This part ties the frame of a charging robot's pedestal to a concrete floor. Positions are x, y in mm from the arm's vertical axis, with y toward the back.

- Four upright posts, 40 mm square, are welded to it at (±108, −108) and (±108, 160).
- Four M16 anchors come up at (±60, −112) and (±60, 212), where tools reach them.
- A sheet plinth drops over it afterwards. Its inside is 282 × 382 mm with 27 mm corners, centred at (0, 50). M4 screws hold it, 6 mm above the floor: two in the back wall at x = ±70 and two in the right wall at y = −20 and 110.
- Electrics begin 20 mm above the floor.
- Worst load: 400 N m of sideways tipping.
- It stands outdoors and may get wet.
- 100 a year.

The part joins posts to anchors, so a flat plate does the work. I laser-cut it from S235, which welds well, tap its rim in a jig and powder coat it with the finished frame.

Tipping about the near edge, the far anchors have a lever of 0.2 m, so each pulls 400 / 0.2 / 2 = 1 kN. A rear anchor lies about 43 mm from its post's corner. Across a 40 mm strip of 12 mm plate that gives 43,000 / 960 = 45 MPa, well under S235's 235. The thickness also leaves 4 mm of steel above and below each M4 thread in the rim.

The outline is 280 × 380 mm, 1 mm smaller a side than the plinth, so the plinth drops over it. I shift the plate 0.8 mm toward the two screwed walls, so that the screws pull the sheet across only 0.2 mm. Anchor holes are 18 mm, for drilling error in the concrete.

The part in OpenSCAD (millimetres):

```openscad
// Floor plate.

$fn = 96;
eps = 0.01;

CABINET_W = 278;
CABINET_D = 378;
CABINET_R = 25;
CABINET_Y = (CABINET_D - CABINET_W) / 2;  // the arm stands as far from the front as from the sides
BACK = CABINET_D - CABINET_W / 2;
SIDE = CABINET_W / 2;
PLINTH_PROUD = 4;
PLINTH_T = 2;
PLINTH_R = CABINET_R + PLINTH_PROUD;
FLOOR_T = 12;
// play a side in the plinth; the plate lies toward the two walls that are screwed to it
PLATE_PLAY = 1;
PLATE_SHIFT = 0.8;
// for M16, clear of the electrics above
ANCHOR_D = 18;
ANCHORS = [for (x = [-60, 60], y = [-112, 212]) [x, y]];
PITCH_M4 = 0.7;

// A hole down from z = 0.
module drilled(d, depth) {
    translate([0, 0, -depth])
        cylinder(d = d, h = depth + eps);
}

// Blind thread, with the tap drill three pitches deeper.
module tapped(m, pitch, depth) {
    drilled(m, depth);
    drilled(m - pitch, depth + 3 * pitch);
}

// The CABINET_W by CABINET_D rectangle from above, larger all round by proud.
module plan(proud, radius) {
    translate([0, CABINET_Y])
        offset(r = radius)
            square([CABINET_W + 2 * (proud - radius), CABINET_D + 2 * (proud - radius)], center = true);
}

// Places its children on the back and right walls, with z looking out.
module rim_seats(z, proud = 0) {
    for (x = [-70, 70])
        translate([x, BACK + proud, z]) rotate([-90, 0, 0]) children();
    for (y = [-20, 110])
        translate([SIDE + proud, y, z]) rotate([0, 90, 0]) children();
}

// A plate with play inside a wall, and the threads for that wall's screws.
module inner_plate(proud, radius, thickness) {
    difference() {
        translate([PLATE_SHIFT, PLATE_SHIFT, 0])
            linear_extrude(thickness)
                plan(proud - PLATE_PLAY, radius + PLATE_PLAY);
        rim_seats(thickness / 2, proud - PLATE_PLAY + PLATE_SHIFT)
            tapped(4, PITCH_M4, 10);
    }
}

module floor_plate() {
    difference() {
        inner_plate(PLINTH_PROUD - PLINTH_T, PLINTH_R - PLINTH_T, FLOOR_T);
        for (p = ANCHORS)
            translate([p[0], p[1], FLOOR_T])
                drilled(ANCHOR_D, FLOOR_T + eps);
    }
}

floor_plate();
```
